This is the back of a serving robot's base: it hides battery and electronics, takes kicks, and comes off whenever the battery is changed. From a datum on the floor midway between the drive wheels, it fixes to a base plate whose underside is 36 mm up, with M4 threads 205 mm behind and 76 mm to each side, to a deck 258 mm up, with M4 nuts 156 mm behind at 0 and ±80 mm, and to two M4 pillars 141 mm ahead and 164 mm to each side, where the front shell's 3 mm top already lies on the deck. It must frame the face of a port panel 222 mm behind, in an opening 108 mm wide and 46 to 135 mm up that the panel overlaps by about 4 mm all round, leave the sides open for fairings that begin 150 mm behind, with tops that rise forward by 3.5 degrees from 194 mm up and 8 mm lights round them, meet two upright feet 307 mm up, 218 to 246 mm to each side and 76 to 150 mm ahead, meet the front shell on a plane that leans back 15 degrees from 195 mm ahead on the floor, and clear rear casters that swing in circles of 52 mm radius 142 mm to each side and 156 mm behind; 2,000 a year.

A double-curved cover made 2,000 times a year is a job for an injection mould, and ABS takes knocks. The wall is 3 mm. The shell starts 33 mm above the floor and reaches 250 mm behind the datum; its neck ends at 261 mm, and its wings rise to the uprights' feet at about 306 mm.

The mould opens rearward, so everything is shaped to draw that way. The port recess has sides tapered by 4 degrees, and its sill slopes down and out through the rear face, about 6 mm above the bottom edge, so water doesn't stand in it.

The shell also goes on from behind. All seven screw points are therefore tabs with slots that open forward: two under the plate, three on the deck, and one at the tip of each long wing. The wing tabs thin from 3.0 mm at the root to 2.1 mm at the tip and lap over the front shell, so one screw holds both shells.

The bottom edge is cut back round each caster to a radius of about 56 mm, 4 mm more than the wheel sweeps.

The part in build123d (millimetres):

```python
"""Rear shell."""

import math
from functools import cache
from build123d import *

HALF_WIDTH = 250
CLEARANCE = 33
WALL, SEAM, DRAFT = 3, 0.4, 1
FREE = {3: 3.4, 3.5: 3.9, 4: 4.5, 4.8: 5.5, 5: 5.5, 6: 6.6, 10: 10.5}  # clearance holes, ISO 273
SIDES = (1, -1)  # right, left
DOWN = (0, 0, -1)
LEAN, FRAME_Y = 15, 195
FOOT_SEAM = 308
POST_IN = 218
POST_BEVEL = 238
POST_FLAT, POST_HALF = 20, 36
FRAME = Pos(0, FRAME_Y, 0) * Rot(LEAN, 0, 0)
FOOT = FRAME * Pos(0, 0, FOOT_SEAM)
FOOT_Z = (FOOT * Pos(0, POST_HALF)).position.Z  # the uprights' feet are sawn level, so that the shells slide in under them
DECK_TOP = 258
NECK_TOP = DECK_TOP + WALL
REAR_ROWS = [(CLEARANCE, 180, 222, 54, 10, 1), (41, 196, 230, 58, 13, 1), (54, 214, 236, 63, 17, 1), (72, 229, 242, 67, 21, 1),
             (95, 240, 246, 71, 25, 1), (122, 245, 249, 73, 27, 1), (150, 245, 250, 73, 27, 1), (175, 244, 246, 71, 26, 1),
             (195, 242, 238, 66, 24, 1.2), (211, 235, 228, 62, 22, 2), (224, 222, 215, 57, 20, 3), (234, 207, 201, 52, 18, 3.2),
             (245, 194, 190, 49, 17, 2.8), (NECK_TOP, 188, 184, 47, 16, 2.2)]
HORN_ROWS = [(105, 190, 24, 36), (190, 191, 27, 37), (245, 193, 30, 39), (270, 208, 25, 37), (288, 215, 22, 36),
             (FOOT_SEAM, POST_IN - 0.4, POST_FLAT, POST_HALF), (FOOT_SEAM + 22, POST_IN, POST_FLAT, POST_HALF)]
SHELL_EDGE = 243.6
CHEEK_ROWS = [(246, 3.8, -3), (236, 24, 7), (196, 37, 14)]
CHEEK_TAPER = [(-140, 0), (-260, 35)]  # behind the fairing it runs on round the bilge: y, depth under the side
TAB_WIDTH, TAB_TIP = 22, 8
REAR_LOW_TABS, REAR_TOP_TABS = [(s * 76, -205) for s in SIDES], [(x, -156) for x in (80, 0, -80)]
WING_X = 196
WING_LENGTH = 40
WING_T = 2.4
PORT_Y = -222
PORT_LOW = 46
PORT_HIGH = 135
PORT_WIDTH = 108
BILGE_R = 100
BILGE_Z = 124
FAIRING_REAR, FAIRING_TOP, FAIRING_SLOPE = -150, 194, 3.5
FAIRING_CORNER = 42
LIGHT_WIDTH = 8
ARM_X = 142
CASTER_D = 63
CASTER_ROOM = 56
CASTER_YS = (172, -156)
CASTERS = [(s * ARM_X, y) for y in CASTER_YS for s in SIDES]
CROSSBAR_Y = 141
DECK_SPACER_X = 164


def tan(angle):
    return math.tan(math.radians(angle))


def polar(r, angle):
    return Vector(r * math.cos(math.radians(angle)), r * math.sin(math.radians(angle)))


def crowned(half, top, r, crown, flare, foot):
    """An arch on the line y = foot: flared sides, round corners and a crowned top."""
    corner, rise = Vector(half - r, top - crown - r), crown + r
    big = (corner.X ** 2 + rise ** 2 - r ** 2) / (2 * crown)
    turn = 90 - math.degrees(math.asin(corner.X / (big - r)))
    right = [corner + polar(r, a) for a in (flare, (flare + turn) / 2, turn)]
    left = [Vector(-p.X, p.Y) for p in right]
    heel = right[0].X + (right[0].Y - foot) * tan(flare)
    with BuildSketch() as outline:
        with BuildLine():
            Polyline(left[0], (-heel, foot), (heel, foot), right[0])
            ThreePointArc(*right)
            ThreePointArc(right[2], (0, top), left[2])
            ThreePointArc(*left[::-1])
        make_face()
    return outline.face()


def rounded(points):
    """A polygon of (x, y) or (x, y, corner radius), counter-clockwise."""
    with BuildSketch() as outline:
        Polygon(*[p[:2] for p in points], align=None)
        for x, y, r in (p for p in points if len(p) == 3):
            fillet(outline.vertices().sort_by_distance((x, y, 0))[0], r)
    return outline.face()


def oblong(length, width, r):
    with BuildSketch() as outline:
        RectangleRounded(length, width, r)
    return outline.face()


def lofted(faces, ruled=False):
    return Solid.make_loft([f.outer_wire() for f in faces], ruled)


def block(x0, x1, y0, y1, z0, z1):
    return Solid.make_box(abs(x1 - x0), abs(y1 - y0), abs(z1 - z0), Plane((min(x0, x1), min(y0, y1), min(z0, z1))))


def peg(at, way, d, length, draft=0):
    """A round boss, pin or hole that widens along its way by the draft."""
    plane = Plane(origin=at, z_dir=way)
    return Solid.make_cone(d / 2, d / 2 + length * tan(draft), length, plane) if draft else Solid.make_cylinder(d / 2, length, plane)


def inset(rows, wall):
    """The rows of the surface that lies one wall further in."""
    out = []
    for k, (at, half, top, r, crown, flare) in enumerate(rows):
        a, b = rows[max(k - 1, 0)], rows[min(k + 1, len(rows) - 1)]
        side, end = (wall * math.hypot(1, (b[i] - a[i]) / (b[0] - a[0])) for i in (1, 2))
        out.append((at, half - side, top - end, r - wall, crown, flare))
    return out


def stretched(rows, first, last):
    """The same rows, run on (or cut back) at their two ends."""
    def moved(a, b, by):
        return tuple(p + (p - q) * by / abs(a[0] - b[0]) for p, q in zip(a, b))
    return [moved(rows[0], rows[1], first), *rows[1:-1], moved(rows[-1], rows[-2], last)]


def hull(rows, foot, turn=0):
    return lofted([Pos(0, 0, z) * Rot(0, 0, turn) * crowned(*row, foot) for z, *row in rows])


def both_sides(shape):
    return [shape, shape.mirror(Plane.YZ)]


def horn(wall=0):
    """The swelling that carries the base up to the right upright."""
    faces = []
    for at, inner, flat, half in stretched(HORN_ROWS, wall, wall):
        side = [(inner + wall + 0.6, flat - wall / 2), (POST_BEVEL + wall / 3, half - wall), (HALF_WIDTH + 10 + wall, half - wall)]
        faces.append(FRAME * Pos(0, 0, at) * rounded([*[(x, -y) for x, y in side], *side[::-1], (inner + wall, 0)]))
    return lofted(faces, ruled=True)


def horn_trim():
    """The shells end under the fairings and below the uprights."""
    return [*both_sides(block(SHELL_EDGE, 300, 60, 300, 0, FOOT_Z - SEAM)), block(-300, 300, 0, 300, FOOT_Z - SEAM, 400)]


def fairing_top(y):
    return FAIRING_TOP + (y - FAIRING_REAR) * tan(FAIRING_SLOPE)


def light_outline(grow):
    """The rear and top edge of a fairing, which the light follows, run on ahead."""
    rear = FAIRING_REAR - grow
    return rounded([(rear, BILGE_Z), (300, BILGE_Z - 10), (300, fairing_top(300) + grow), (rear, fairing_top(rear) + grow, FAIRING_CORNER + grow)])


def cheek(wall):
    """The bevel over the right fairing's light, and the shoulder that leads from it to the neck."""
    return lofted([Plane.YZ.offset(x - 0.8 * wall) * Pos(-back, 0) * light_outline(grow - 0.7 * wall) for x, grow, back in CHEEK_ROWS], ruled=True)


def cheek_cut(wall):
    """What the same bevel takes off the corner behind the right fairing."""
    faces = []
    for y, depth in CHEEK_TAPER:
        r = BILGE_R - depth - wall
        with BuildSketch() as outside:
            with BuildLine():
                bilge = CenterArc((0, 0), r, 0, -45)
                Polyline(bilge @ 1, bilge @ 1 + polar(BILGE_R, 225), (2 * BILGE_R, -2 * BILGE_R), (2 * BILGE_R, BILGE_Z), (r, BILGE_Z), bilge @ 0)
            make_face()
        faces.append(Plane.XZ.offset(-y) * Pos(HALF_WIDTH - BILGE_R, BILGE_Z) * outside.face())
    return lofted(faces, ruled=True)


def ahead_of(depth):
    return FRAME * block(-400, 400, depth, 600, -300, 600)


def caster_rooms():
    """The circles that the casters swing in."""
    return [peg((x, y, CASTER_D), DOWN, 2 * CASTER_ROOM - 1, CASTER_D, DRAFT) for x, y in CASTERS]


def port_pocket(grow, y0, y1):
    """The recess for the port panel; its sill slopes down and out through the shell's rear face, just above the bottom edge."""
    faces = []
    for y in (y0, y1):
        g, low = grow + (PORT_Y - y) * tan(4), PORT_LOW - (PORT_Y - y) - grow
        faces.append(Plane.XZ.offset(-y) * Pos(0, (low + PORT_HIGH) / 2) * oblong(PORT_WIDTH + 2 * g, PORT_HIGH - low + 2 * g, 6 + g))
    return lofted(faces, ruled=True)


@cache
def rear_body(wall=0, past=0):
    rows = stretched(inset(REAR_ROWS, wall), past, past)
    return hull(rows, -200 - wall, 180).cut(*both_sides(cheek_cut(wall))).fuse(*both_sides(cheek(wall))).fuse(*both_sides(horn(wall)))


def fork_tab(at, heading, length):
    """A moulded tab whose open slot takes a screw; its root lies that far along the heading."""
    tip, root = [(x - TAB_TIP) * tan(0.55) for x in (-TAB_TIP - 1, length + 1)]
    with BuildPart() as tab:
        with BuildSketch():
            add(rounded([(-TAB_TIP, -TAB_WIDTH / 2, 3), (length, -TAB_WIDTH / 2 - 2), (length, TAB_WIDTH / 2 + 2), (-TAB_TIP, TAB_WIDTH / 2, 3)]))
            SlotCenterPoint((-10, 0), (0, 0), FREE[4], mode=Mode.SUBTRACT)
        extrude(amount=2 * WALL, both=True)
        with BuildSketch(Plane.XZ):  # draft on both faces
            Polygon((-TAB_TIP - 1, -tip), (length + 1, -root), (length + 1, WALL + root), (-TAB_TIP - 1, WALL + tip), align=None)
        extrude(amount=TAB_WIDTH, both=True, mode=Mode.INTERSECT)
    return Pos(*at) * Rot(0, 0, heading) * tab.part


DECK_SPACERS = [(s * DECK_SPACER_X, CROSSBAR_Y) for s in SIDES]


def rear_side_openings():
    """What the rear shell leaves free for the fairings and their lights."""
    light = Solid.extrude(Plane.YZ.offset(170) * light_outline(LIGHT_WIDTH + SEAM), (200, 0, 0))
    return [block(-370, 370, FAIRING_REAR - 1, 300, -60, BILGE_Z + 20), *both_sides(light)]


def wing_tab():
    """Laps from the tip of the rear shell's right wing over the front shell, under one screw with it."""
    (x, y), draft = DECK_SPACERS[0], tan(0.55)
    root, tip = y - WING_LENGTH, y + TAB_TIP
    with BuildPart() as tab:
        with BuildSketch(Plane.XY.offset(NECK_TOP)):
            add(rounded([(x - 9, tip, 3), (x - 10, y - 14, 6), (WING_X - 4, root), (WING_X, root), (WING_X - 1, y - 18), (x + 9, tip, 3)]))
            SlotCenterPoint((x, y + 10), (x, y), FREE[4], mode=Mode.SUBTRACT)
        extrude(amount=2 * WALL, both=True)
        with BuildSketch(Plane.YZ * Pos(0, NECK_TOP)):  # draft on both faces
            Polygon(*[(v, (v - y + 12) * draft) for v in (root, tip)], *[(v, WING_T - (v - y + 4) * draft) for v in (tip, root)], align=None)
        extrude(amount=HALF_WIDTH, mode=Mode.INTERSECT)
    return tab.part


with BuildPart() as shell:
    add(rear_body())
    add(rear_body(WALL, 0.7), mode=Mode.SUBTRACT)
    add([ahead_of(-SEAM / 2), *horn_trim(), *caster_rooms()], mode=Mode.SUBTRACT)
    for opening in rear_side_openings():
        add(opening, mode=Mode.SUBTRACT)
    add(port_pocket(WALL, -270, PORT_Y - SEAM) & rear_body(WALL / 2))
    add(port_pocket(0, -271, PORT_Y), mode=Mode.SUBTRACT)
    add([fork_tab((x, y, CLEARANCE), -90, 24) & rear_body(WALL / 3) for x, y in REAR_LOW_TABS])
    add([fork_tab((x, y, DECK_TOP), -90, 40) & rear_body(WALL / 3, 0.7) for x, y in REAR_TOP_TABS])
    add(both_sides(wing_tab()))

result = shell.part
```
